The door of a wafer rinse dryer turns on two pins at its left edge. This block holds the upper pin and feeds nitrogen into its bore, for the door's inflatable seal.

- Datum: the pin's axis, 7 mm in front of a steel plate, and the door's upper end face; x right, y up.
- Pin: 6 mm, hollow, turning with the door through 136 degrees. It stands 26 mm out of the door and carries an O-ring, 6.5 mm outside, at y 22. The door may lift about 1 mm.
- Plate: M6 threads at x 17.5, y 12.5 and 44.5; nitrogen at 2.4 bar from a port at x 0, y 32.
- Load: the door weighs at most 25 N, centred 150 mm from the axis; its hinges are 267 mm apart.
- Room: x -10 to 30, y 0 to 57.5, and 13 mm deep to the door's front.
- Quantity: 200 a year.

The block is both a bearing and a gas joint, and the bearing's load is small: 25 × 150 / 267 = 14 N, or 14 / (6 × 22) = 0.1 N/mm² on the pin's seat. Polypropylene carries that without a bush, so one piece milled from plate does both jobs.

The seat is 6.1 mm wide and 22.6 mm deep. Its drill point stops the pin after about 1 mm of lift. A 20 degree lead-in opens the mouth to 7 mm, wider than the O-ring, which is squeezed as it enters and not cut.

Gas enters from the back through a 3 mm hole, which meets another drilled on from the seat. Round the rear mouth, a recess 1.1 mm deep squeezes an O-ring of 1.5 mm cord against the plate.

The two screw holes are 8 mm wide and counterbored 8 mm deep. They take collared steel sleeves, so that the screws clamp metal and do not loosen as the plastic creeps.

CAD program (build123d, mm):

```python
"""Upper hinge block. x = 0 is the pin's axis, which lies at z = -6, behind the block's front; y = 0 is the block's lower end, 4 mm above the door's end face."""

import math
from build123d import *

M6 = (6, 1)
WALL = 12
SCREW_SLEEVE_D = 8
COLLAR_T = 1.5
DOOR_R = 8
DOOR_FACE = -1
DOOR_T = 12
BLOCK_W = 33
BLOCK_H = 49
BLOCK_T = WALL - DOOR_FACE
BLOCK_SCREW_U, BLOCK_SCREWS = 17.5, (8.5, 40.5)  # from the pin, from the block's inner end
BLOCK_SINK_D, BLOCK_SINK, BLOCK_BEVEL = 10.5, 6.5, 1.5
PIN_IN = 22
PIN_SEAT = 6.1
SEAL_PORT = PIN_IN + 6
FEED_D = 3
FEED_RING_SEAT = (8.6, 1.1)
PIN_LEAD_IN, PIN_LEAD_ANGLE, PIN_LEAD_R = 1.2, 20, 0.3  # lead-in for the pin's O-ring, to ISO 3601-2: length, angle, radius of both edges
BLOCK_SEAT_AT = (0, 0, -DOOR_T / 2)
FLIP = Rot(180, 0, 0)
UP = (Align.CENTER, Align.CENTER, Align.MIN)
Y = Vector(0, 1, 0)
Z = Vector(0, 0, 1)


def profile(*points, plane=Plane.XY):
    """A closed outline; a third number rounds that corner."""
    with BuildSketch(plane) as outline:
        with BuildLine():
            Polyline([p[:2] for p in points], close=True)
        make_face()
        for p in points:
            if len(p) > 2:
                fillet(outline.vertices().sort_by_distance((p[0], p[1], 0))[0], p[2])
    return outline.sketch


def half_section(*points):
    """To revolve about z: (radius, depth) points, with the first one's depth at z = 0."""
    return profile(*[(p[0], points[0][1] - p[1], *p[2:]) for p in points], plane=Plane.XZ)


def drill(d, depth, *places, along=-Z):
    """Holes from their mouths; a thread is drawn at its major diameter."""
    with Locations(*[Plane(Vector(p), z_dir=along) for p in places]):
        Cylinder(d / 2, depth, align=UP, mode=Mode.SUBTRACT)


def drilled(d, depth, *places, along=-Z):
    """The same, ending in the drill's point."""
    drill(d, depth, *places, along=along)
    with Locations(*[Plane(Vector(p), z_dir=along).offset(depth) for p in places]):
        Cone(d / 2, 0, 0.3 * d, align=UP, mode=Mode.SUBTRACT)


def core_of(size):
    """The stock drill for a tap."""
    core = size[0] - size[1]
    return round(core, 1) if core < 13 else round(2 * core) / 2


def front_of(piece):
    return piece.faces().filter_by(Plane.XY).sort_by(Axis.Z)[-1]


def lead_ring_in(mouth, along):
    """A cone with rounded edges at the mouth of a pin's seat; it is wider than the O-ring, and squeezes it as it goes in."""
    bore, rim, beyond = PIN_SEAT / 2, PIN_SEAT / 2 + PIN_LEAD_IN * math.tan(math.radians(PIN_LEAD_ANGLE)), 1
    with BuildPart() as funnel:
        revolve(half_section((rim, 0, PIN_LEAD_R), (bore, PIN_LEAD_IN, PIN_LEAD_R), (bore, PIN_LEAD_IN + beyond), (0, PIN_LEAD_IN + beyond),
                             (0, -beyond), (rim + beyond, -beyond), (rim + beyond, 0)), Axis.Z)
    with Locations(Plane(Vector(mouth), z_dir=along).location * FLIP):
        add(funnel.part, mode=Mode.SUBTRACT)


end = 1

left, seat = -DOOR_T / 2, BLOCK_SEAT_AT
with BuildPart() as block:
    extrude(profile((left, 0), (left + BLOCK_W, 0, 3), (left + BLOCK_W, end * BLOCK_H), (left, end * BLOCK_H, DOOR_R)), BLOCK_T, dir=-Z)
    chamfer(front_of(block).edges(), BLOCK_BEVEL)
    with Locations(*[(BLOCK_SCREW_U, end * v) for v in BLOCK_SCREWS]):
        CounterBoreHole(SCREW_SLEEVE_D / 2, BLOCK_SINK_D / 2, BLOCK_SINK + COLLAR_T)
    if end > 0:  # nitrogen comes in from the front plate and leaves by the pin
        drilled(PIN_SEAT, PIN_IN + 0.6, seat, along=Y)  # its end keeps the door from lifting
        lead_ring_in(seat, Y)
        drilled(FEED_D, SEAL_PORT + 2, seat, along=Y)
        drilled(FEED_D, BLOCK_T - DOOR_T / 2 + 2, (0, SEAL_PORT, -BLOCK_T), along=Z)
        drill(*FEED_RING_SEAT, (0, SEAL_PORT, -BLOCK_T), along=Z)
    else:
        drill(M6[0], PIN_IN + 3, seat, along=-Y)
        drill(core_of(M6), BLOCK_H, seat, along=-Y)  # only in the lower hinge's block, which is not made here: a screwdriver reaches its pin from below

result = block.part
```
